- A robot's base axis turns ±180° and must stop 0.5° past either end. A fixed stop can't allow that, so this loose piece is pushed along a track by a dog on the turret, up to a buffer at either end.
- Angles count from straight behind the axis, heights from the track's floor.
- Track: radii 132.7 to 170.3 mm, 2 mm deep; inside it a curb of 131 mm radius, 20 mm high; outside it a wall at 171 mm or more.
- Dog: radii 135 to 165 mm, from +39 up to the turret's underside at +59; its radial end faces lie 10° either side of its middle, which is straight ahead at zero.
- Buffers: 35 mm wide, centred on 150 mm radius, at heights +2 to +37; their near edges are at ±46.5°.
- Blow: up to 77 kN, from dog to buffer.
- Greased; 1,500 a year.

At the stop the dog's middle is 0.5° past the rear, so its leading face is at 10.5°. The buffer begins at 46.5°. The slider must fill the 36° between them, with radial ends that lie flat on the dog.

It is a solid sector from 133 to 170 mm radius, 0.3 mm clear of the track on each side, with 2 mm corner radii. The dog pushes high and the buffer resists low, which tries to tip the piece. So it is 58 mm tall: it overlaps the dog by 19 mm, and the turret, 1 mm above, keeps it down.

The dog bears on 19 × 30 mm, so 77 kN makes 135 MPa. Mild steel S235, with a yield of 215 MPa at this thickness, carries that without hardening. The sector is milled from flat bar, tumbled and zinc plated. It has no holes, since nothing is fastened to it.

CAD program (build123d, mm):

```python
"""Stop slider, as it lies in the robot's base: z is the base axis, -x is straight behind, and the track's floor is at z = 104."""

import math
from build123d import *

CENTRE = (0, 0)


def point(axis, level, spot=CENTRE):
    """The point at a level along an axis; spot gives the two other coordinates in the order x, y, z."""
    values = list(spot)
    values.insert("xyz".index(axis[-1]), level)
    return Vector(*values)


def way(side):
    return point(side, -1 if side[0] == "-" else 1)


def seat(side, level, spot=CENTRE, turn=0):
    """A place whose z points toward side."""
    across = (0, 1, 0) if side[-1] == "x" else (1, 0, 0)
    return Plane(point(side, level, spot), across, way(side)).location * Rot(0, 0, turn)


def polar(radius, angle, centre=CENTRE):
    return centre[0] + radius * math.cos(math.radians(angle)), centre[1] + radius * math.sin(math.radians(angle))


def sector(inner, outer, first, last, radius, centre=CENTRE):
    """A part of a ring between two angles, with round corners."""
    out, within = outer - radius + 0.005, inner + radius + 0.005  # a short tangent joins each corner to its arc
    a, b, c, d = [
        (*polar(r, angle + k * math.degrees(math.asin(radius / r)), centre), radius)
        for r, angle, k in ((out, first, 1), (out, last, -1), (within, last, -1), (within, first, 1))
    ]
    return [a, (*centre, outer), b, c, (*centre, -inner), d]


def bends(circles, inset=0):
    """Each arc of the outline that runs round a row of circles: centre, signed radius, first and last angle."""
    normals = []
    for a, b in zip(circles, circles[1:] + circles[:1]):
        heading = math.atan2(b[1] - a[1], b[0] - a[0])
        normals.append(math.degrees(heading - math.acos((a[2] - b[2]) / math.dist(a[:2], b[:2]))))
    return [
        ((u, v), r - inset, first, first + ((last - first) % 360 if r > 0 else -((first - last) % 360)))
        for (u, v, r), first, last in zip(circles, normals[-1:] + normals[:-1], normals)
    ]


def outline(circles, axis, level, inset=0):
    """A sketch across an axis: arcs of the circles, joined by their tangents."""
    if len(circles) == 1:
        return Face(Wire.make_circle(circles[0][2] - inset, Plane(seat("+" + axis, level, circles[0][:2]))))
    arcs = [[point(axis, level, polar(r, a, c)) for a in (a0, (a0 + a1) / 2, a1)] for c, r, a0, a1 in bends(circles, inset)]
    edges = []
    for arc, following in zip(arcs, arcs[1:] + arcs[:1]):
        edges += [Edge.make_three_point_arc(*arc), Edge.make_line(arc[2], following[0])]
    return Face(Wire(edges))


def slab(circles, axis, start, end, mode=Mode.ADD):
    """Extrudes an outline between two levels."""
    extrude(outline(circles, axis, start), end - start, dir=point(axis, 1), mode=mode)


SLIDER_RADII, SLIDER_HALF, SLIDER_LEVELS = (133, 170), 18, (104, 162)
SLIDER_OUTLINE = sector(*SLIDER_RADII, 180 - SLIDER_HALF, 180 + SLIDER_HALF, 2)

with BuildPart() as slider:
    slab(SLIDER_OUTLINE, "z", *SLIDER_LEVELS)

result = slider.part
```
